On top of a lift ram sits a head with a chain sheave on each side. The ram pushes it up and the chains pull it down.

Sizes from the sheaves' axis and the middle of the head:
- Ram: a 35 mm rod from below. Its end is 13 below the axis and has an M10 thread.
- Sheaves: each runs on a double-row ball bearing, 30 × 62 × 23.8, centred at ±80 across. Their inner faces are at ±64.
- Load: 14.6 kN straight down on each sheave.
- A chain guard above needs two M6 threads at ±40 across, with flat seats 24 above the axis for sleeves of 12 mm.
- A plate hangs 40 mm in front of the axis.

The head comes off for chain service. Yearly need: 200.

Everything but the ram and guard fixings is round about one axis, so the head is a turned bar with a few holes milled across it. Its middle is 56 mm thick and clears the plate in front by 12 mm.

The rod enters a pocket of 35.1 mm and bears on its floor. One M10 screw from above, sunk in a counterbore, only keeps the head on. Over the pocket 33 mm of steel remains. Counting that alone, the sheaves bend it by about 1050 N m / 6600 mm³ = 159 MPa. I use 42CrMo4 to keep a good margin for snatching chains.

The bar steps down to 38 mm, which touches only the bearing's inner ring, and then to seats of 30.01 mm for a light press fit. At that shoulder, 14.6 kN × 12 mm gives 66 MPa. A circlip groove outside each seat holds the bearing. Two spot-faced M6 holes take the guard.

The part in CadQuery (millimetres):

```python
"""Crosshead. Its origin is on the sheaves' axis in the middle of the head; z runs across, along that axis, and y points up, so FRONT is downward here."""

import cadquery as cq

SIDES = (1, -1)
CLEAR = {3: 3.4, 4: 4.5, 5: 5.5, 6: 6.6, 8: 9, 10: 11, 12: 13}  # clearance holes
ROD_D = 35
HEAD_D, HEAD_POCKET, HEAD_SEAT = 56, 13, 20
SHEAVE_X = 64
SHEAVE_D = 100
SHEAVE_BEARING = (30, 62, 23.8)
BEARING_X = 68
KEEPER_GAP = 4
KEEPER_SCREW_X = 40
KEEPER_SPACER = (6.4, 12, 30)
KEEPER_SEAT = SHEAVE_D / 2 + KEEPER_GAP - KEEPER_SPACER[2]
FRONT = "XZ"  # the workplane whose normal points to the front, along -y


def half_section(*steps):
    """The half section of a turned piece from (diameter, z) corners."""
    return cq.Workplane("XZ").polyline([(d / 2, z) for d, z in steps]).close()


def drill(d, depth, y, *points):
    """Round tools that start at height y and run to the front, or up if depth is negative."""
    return cq.Workplane(FRONT, origin=(0, y, 0)).pushPoints(points or [(0, 0)]).circle(d / 2).extrude(depth)


d, clip = SHEAVE_BEARING[0] + 0.01, BEARING_X + SHEAVE_BEARING[2]  # grooves for DIN 471 30 x 1.5
end = [
    (HEAD_D, SHEAVE_X - 5),
    (HEAD_D - 4, SHEAVE_X - 3),
    (38, SHEAVE_X - 3),
    (38, BEARING_X),
    (d, BEARING_X),
    (d, clip),
    (28.6, clip),
    (28.6, clip + 1.6),
    (d, clip + 1.6),
    (d, clip + 4),
    (d - 2, clip + 5),
    (0, clip + 5),
]
seats = [(0, s * KEEPER_SCREW_X) for s in SIDES]
head = (
    half_section(*end, *[(a, -z) for a, z in reversed(end)])
    .revolve(360, (0, 0, 0), (0, 1, 0))
    .cut(drill(ROD_D + 0.1, HEAD_D, -HEAD_POCKET))
    .cut(drill(18, -HEAD_D, HEAD_SEAT))
    .cut(drill(CLEAR[10], HEAD_D, HEAD_D / 2))
    .cut(drill(KEEPER_SPACER[1] + 0.5, -HEAD_D, KEEPER_SEAT, *seats))
    .cut(drill(6, 13, KEEPER_SEAT, *seats))
)

result = head
```
